To keep a CAT 50 holder from turning in the open hook of a tool changer arm, a key must stand in the drive slot of its flange. Measured from the holder's axis, the 98.4 mm flange has a slot 25.7 wide with its floor at 37.7, and the hook offers a seat 25.4 wide and 5 deep, open at both ends from 51 to 63, with 16 mm of steel beneath; the spindle's own key passes over the seat, so nothing may stand out of it. The hook swings onto the holder about a shaft 265 mm to one side, hundreds of times a day in coolant mist and chips; the 18 kg tool pulls sideways with 18 x 0.265 x 3.14² = 47 N, for which 100 N is allowed, and 400 keys are needed a year.

A flat plate 5 mm thick fills the seat to its top and reaches in to 38.5 mm from the holder's axis, 0.8 short of the slot's floor. Its sides are ground to 25.34 mm, which leaves 0.06 in the seat and 0.18 each side in the flange.

The hook arrives on an arc. With 9 mm still to go, the key's tip is about 38.5 x 9 / 265 = 1.3 mm too near the shaft, far more than the play. The flank on that side is therefore eased by 1.5 mm over 9 mm; a straight one would strike the slot's edge. The other front corner has a 1.5 mm chamfer.

One countersunk M4 screw, 57 mm from the axis, holds the key down with its head flush, while the seat's walls take the side load. Bending where the key leaves the seat is 100 x 12.5 / 535 = 2.3 MPa, so wear decides: 42CrMo4, milled, hardened to 48 HRC and blackened.

CAD program (build123d, mm):

```python
"""Holder key. y is the distance from the holder's axis; the shaft lies toward +x."""

from build123d import *

RUN = 0.06
ARM_W = 97
HOOK = [(319, 5), (325, 5), (327, 3), (327, -22), (304, -63), (237, -63), (211, -ARM_W / 2)]
HOOK_BACK = -HOOK[4][1]
KEY_W, KEY_T, KEY_TIP, KEY_LEAD, KEY_SCREW = 25.4, 5, 38.5, 1.5, 57  # CAT 50 drive slot: 25.7 wide, floor 37.7 from the axis
KEY_RELIEF_L = 9  # the flank toward the shaft is eased, as the key enters its slot on an arc

side = (KEY_W - RUN) / 2
with BuildPart() as part:
    with BuildSketch():
        Polygon((KEY_LEAD - side, KEY_TIP), (side - KEY_LEAD, KEY_TIP), (side, KEY_TIP + KEY_RELIEF_L),
                (side, HOOK_BACK), (-side, HOOK_BACK), (-side, KEY_TIP + KEY_LEAD), align=None)
    extrude(amount=KEY_T)
    with Locations((0, KEY_SCREW, KEY_T)):
        CounterSinkHole(2.25, 4.5, counter_sink_angle=90)

result = part.part
```
